A 24 V power supply has to stand upright along one side inside a pump's case. This part holds it. Datum: x from the case's centre plane, y from the rear wall's outer face, z from the bench.
- Supply: 250 g, 99 tall, 97 long, 30 thick. Its base lies at x = 59, facing outwards, centred at y 81.5, z 149.5. Four M3 threads, 77 apart in y and 74 in z, take a screw no more than 2 mm deep.
- Rear wall: inner face y = 1.2, two M4 studs with 5.5 mm weld collars at x 49, z 122 and 172.
- Floor: inner face z = 11.2, hole for an M4 screw from below at x 49, y 114.
- Case flanges start at x = 65. At y 6.5, z 177 the tip of a cover screw reaches further in, to x = 61.5.
- Below z = 100, keep y under 95 free for the mains switch and wiring.
- Wires to the panel above need tying on the way, where they run forward along y at z 66 and 86.
- 3,000 a year.

The supply needs a flat web with two feet at right angles, one on the rear wall and one on the floor. That is a folded sheet part, laser-cut and bent twice. Aluminium 5052 bends well at a 2 mm inside radius and carries some heat away from the supply.

The sheet is 2 mm thick for a definite reason: a stock M3 × 4 screw then enters the supply by exactly the 2 mm it allows.

The web is an L. Its upper part spans the supply's four screws, from z = 102 to 196. A leg 28 mm wide, from y = 100 to 128, runs down to the floor and leaves the space behind it to the switch and wiring.

Both flanges are 19 mm wide. The rear one has 6 mm holes that pass over the studs' 5.5 mm collars, so it sits flat on the wall. The foot has a 5.4 mm hole for an M4 clinch nut. Two pairs of slots in the leg take cable ties.

The model, in FreeCAD:

```python
"""Supply panel. The web's outer face lies on x = 0."""

import FreeCAD as App
import Part
from FreeCAD import Vector

FOOT_H = 10
T = 1.2
CLINCH_HOLE = {3: 4.2, 4: 5.4}
M3_HOLE = 3.4
STUD_HOLE = 6
SUPPLY_AT = (81.5, 149.5)
SUPPLY_HOLES = (74, 77)
PANEL_X, PANEL_T, PANEL_FLANGE, PANEL_Z, PANEL_LEG = 61, 2, 19, (102, 196), (100, 128)
PANEL_STUD_X, PANEL_STUD_Z, PANEL_FOOT_Y = 49, (122, 172), 114
PANEL_TIES = (66, 86)
TIE_SLOT = (5, 2)
TIE_PITCH = 6
FLOOR_Z = FOOT_H + T
SIDES = (-1, 1)


def corners(w, h, x=0, y=0):
    return [(x + i * w / 2, y + j * h / 2) for j in SIDES for i in SIDES]


def bend_section(t, r, leg):
    """A right-angle bend and its flange: outer faces on x = 0 and y = 0, the flange runs down."""
    centre = Vector(-t - r, -t - r, 0)
    up = Vector(0, 0, 1)
    return Part.Face(Part.Wire([
        Part.makeLine(Vector(0, -leg, 0), Vector(0, -t - r, 0)),
        Part.makeCircle(t + r, centre, up, 0, 90),
        Part.makeLine(Vector(-t - r, 0, 0), Vector(-t - r, -t, 0)),
        Part.makeCircle(r, centre, up, 0, 90),
        Part.makeLine(Vector(-t, -t - r, 0), Vector(-t, -leg, 0)),
        Part.makeLine(Vector(-t, -leg, 0), Vector(0, -leg, 0)),
    ]))


def tie_slot(w, h, y, z):
    """A cutter through the web: a slot w long overall in y and h wide in z."""
    x, r = -PANEL_T, h / 2
    a = w / 2 - r
    wire = Part.Wire([
        Part.makeLine(Vector(x, y - a, z - r), Vector(x, y + a, z - r)),
        Part.Arc(Vector(x, y + a, z - r), Vector(x, y + a + r, z), Vector(x, y + a, z + r)).toShape(),
        Part.makeLine(Vector(x, y + a, z + r), Vector(x, y - a, z + r)),
        Part.Arc(Vector(x, y - a, z + r), Vector(x, y - a - r, z), Vector(x, y - a, z - r)).toShape(),
    ])
    return Part.Face(wire).extrude(Vector(PANEL_T, 0, 0))


bend = 2 * PANEL_T

# Web
outline = [(T + bend, PANEL_Z[0]), (PANEL_LEG[0], PANEL_Z[0]), (PANEL_LEG[0], FLOOR_Z + bend), (PANEL_LEG[1], FLOOR_Z + bend),
           (PANEL_LEG[1], PANEL_Z[1]), (T + bend, PANEL_Z[1])]
points = [Vector(0, y, z) for y, z in outline]
web = Part.Face(Part.makePolygon(points + points[:1])).extrude(Vector(-PANEL_T, 0, 0))
web = web.makeFillet(5, [e for e in web.Edges
                         if e.BoundBox.XLength > PANEL_T / 2
                         and e.CenterOfMass.y > bend + T + 1 and e.CenterOfMass.z > PANEL_Z[0] - 1])
cutters = [Part.makeCylinder(M3_HOLE / 2, PANEL_T, Vector(-PANEL_T, y, z), Vector(1, 0, 0))
           for y, z in corners(*SUPPLY_HOLES[::-1], *SUPPLY_AT)]
cutters += [tie_slot(*TIE_SLOT, PANEL_FOOT_Y, z + j * TIE_PITCH / 2) for z in PANEL_TIES for j in SIDES]
web = web.cut(cutters)

# Flanges
section = bend_section(PANEL_T, PANEL_T, PANEL_FLANGE)
side = section.extrude(Vector(0, 0, PANEL_Z[1] - PANEL_Z[0]))
side.Placement = App.Placement(Vector(0, T, PANEL_Z[0]),
                               App.Rotation(Vector(0, -1, 0), Vector(1, 0, 0), Vector(0, 0, 1), "XYZ"))
foot = section.extrude(Vector(0, 0, PANEL_LEG[1] - PANEL_LEG[0]))
foot.Placement = App.Placement(Vector(0, PANEL_LEG[1], FLOOR_Z),
                               App.Rotation(Vector(0, 0, -1), Vector(1, 0, 0), Vector(0, -1, 0), "XYZ"))
panel = web.fuse([side, foot]).removeSplitter()

# Holes in the flanges
holes = [Part.makeCylinder(STUD_HOLE / 2, bend * 2, Vector(PANEL_STUD_X - PANEL_X, T - bend, z), Vector(0, 1, 0))
         for z in PANEL_STUD_Z]
holes.append(Part.makeCylinder(CLINCH_HOLE[4] / 2, bend * 2,
                               Vector(PANEL_STUD_X - PANEL_X, PANEL_FOOT_Y, FLOOR_Z - bend)))
panel = panel.cut(holes)

result = panel
Part.show(result)
```
